- The moving table of an enclosed slide; customers bolt 12 kg of tooling to it.
- Datum: underside, centre. Top at most 27 up.
- Tooling: eight M6 at ±49 and ±67 lengthwise, ±29 across.
- Saddle below: wings 48 x 66 reach 5 up; M5 threads at ±18, ±29.
- Cover strip: 44 wide, passes lengthwise through the table, up to 9.2 up at the centre.
- Two strip rollers, 12 diameter, 45 long, on 5 x 60 pins; axes at ±77, 3.65 up. They must be replaceable.
- Felt wipers, 4 x 44, at ±87.5 under the ends.
- Sensor flag: head 22 wide, on one side, seated 34.5 from the centreline; M3 at ±5.5, 9 up.
- Worst shock from the payload: about 4 kN lengthwise.
- 500 a year.

This plate is a roof over the strip as well as a table. The tunnel underneath is 170 x 46 mm and 11 mm high, which clears the strip's crest by 1.8 mm. With 6 mm of roof the plate is 17 mm thick. Its side walls are 13 mm wide and take the M6 threads, 10 mm deep.

Length follows the wipers: at ±87.5 mm they need end walls, so the plate is 180 mm long with 5 mm walls. A 5 mm deep pocket fits over the saddle's wings with 0.1 mm play, so the 4 kN shock goes into their faces, not only into the four M5 screws.

Each roller pin is an easy fit in the wall it enters and tight in the other, which is blind. It can be drawn out from one side. A 1.5 mm recess in one side seats the flag's head.

It is milled from 6061-T6, underside first, and anodised.

CAD program (build123d, mm):

```python
"""Carriage plate. Its underside is at z = 0; HEIGHT, the top of the slide's body, and all names in _Z count from the slide's foot."""

from build123d import *

HEIGHT = 75
PITCH = {3: 0.5, 4: 0.7, 5: 0.8, 6: 1.0}
CLEAR = {3: 3.4, 4: 4.5, 5: 5.5}
CBORE_D = 9.5  # for ISO 4762 M5
LEAD_IN = 0.5
CORNER_R = 3.5  # left by the end mill in windows and pockets
SADDLE = (48, 63)  # length and width under the wings; its ends strike buffers at the ends of the slide
WING = (SADDLE[0], 66)
WING_Z = (76, 83)
PLATE = (180, 72, 17)
PLATE_Z = 78
PLATE_CORNER = 1.5
PLATE_ROW = 29
PLATE_SINK = 6.5
PLATE_SCREWS = [(a * 18, b * PLATE_ROW) for a in (-1, 1) for b in (-1, 1)]
TOOL_HOLES = [(a * x, b * PLATE_ROW) for x in (49, 67) for a in (-1, 1) for b in (-1, 1)]  # M6
TOOL_THREAD = 10
TOOL_MOUTH = 7.5
WING_PLAY = 0.1
TUNNEL = (170, 46, 11)  # way of the strip through the plate
STRIP_T = 0.15
ROLLER = (12, 45, 5.1)  # diameter, length, bore
ROLLER_X = 77
ROLLER_GAP = 0.5  # above the strip where it lies flat, for tolerances; magnets in the slide's body draw the strip down the rest of the way
ROLLER_Z = HEIGHT + STRIP_T + ROLLER_GAP + ROLLER[0] / 2
PIN = (5, 60, 6)  # pull dowel: diameter, length, depth of its M3 thread
PIN_FIT = 0.02  # easy in the wall where it enters, tight in the other
PIN_DEPTH = 65  # it is pressed to the hole's floor
FLAG_Z = 87
FLAG_RECESS = (24, 1.5, 6.5)  # in the side of the carriage plate: level length, depth, radius of its ends
FLAG_Y = PLATE[1] / 2 - FLAG_RECESS[1]
FLAG_SCREW_X = 5.5
FLAG_THREAD = 6.5
DOWN = (Align.CENTER, Align.CENTER, Align.MAX)
Y = Vector(0, 1, 0)


def facing(way, *points):
    """Places whose z points that way."""
    return [Plane(origin=point, z_dir=way).location for point in points]


def drilled(d, depth):
    Cylinder(d / 2, depth, align=DOWN, mode=Mode.SUBTRACT)


def tapped(d, depth):
    """A blind thread, with its core drilled three pitches deeper."""
    drilled(d, depth)
    drilled(d - PITCH[d], depth + 3 * PITCH[d])


def countersunk(d, mouth):
    Cone(d / 2, mouth / 2, (mouth - d) / 2, align=DOWN, mode=Mode.SUBTRACT)


def bored(d, depth):
    """A seat with its lead-in."""
    drilled(d, depth)
    countersunk(d, d + 2 * LEAD_IN)


def plate_outline():
    with BuildSketch() as shape:
        Rectangle(*PLATE[:2])
        chamfer(shape.vertices(), PLATE_CORNER)
        with Locations((0, -FLAG_Y - FLAG_RECESS[2])):
            SlotCenterToCenter(FLAG_RECESS[0], 2 * FLAG_RECESS[2], mode=Mode.SUBTRACT)
    return shape.sketch


shape = plate_outline()
with BuildPart() as plate:
    extrude(shape, amount=PLATE[2])
    with BuildSketch():
        RectangleRounded(*TUNNEL[:2], CORNER_R)
    extrude(amount=TUNNEL[2], mode=Mode.SUBTRACT)
    with BuildSketch():  # the saddle's wings are the pilot
        RectangleRounded(WING[0] + 2 * WING_PLAY, WING[1] + 2 * WING_PLAY, CORNER_R)
    extrude(amount=WING_Z[1] - PLATE_Z, mode=Mode.SUBTRACT)
    with Locations(*[(x, y, PLATE[2]) for x, y in PLATE_SCREWS]):
        drilled(CLEAR[5], PLATE[2])
        drilled(CBORE_D, PLATE_SINK)
    with Locations(*[(x, y, PLATE[2]) for x, y in TOOL_HOLES]):
        tapped(6, TOOL_THREAD)
        countersunk(6, TOOL_MOUTH)
    with Locations(*facing(-Y, *[(side * FLAG_SCREW_X, -FLAG_Y, FLAG_Z - PLATE_Z) for side in (-1, 1)])):
        tapped(3, FLAG_THREAD)
    with Locations(*facing(Y, *[(end * ROLLER_X, PLATE[1] / 2, ROLLER_Z - PLATE_Z) for end in (-1, 1)])):
        bored(PIN[0] + PIN_FIT, PLATE[1] / 2)
        drilled(PIN[0] - PIN_FIT, PIN_DEPTH)

result = plate.part
```
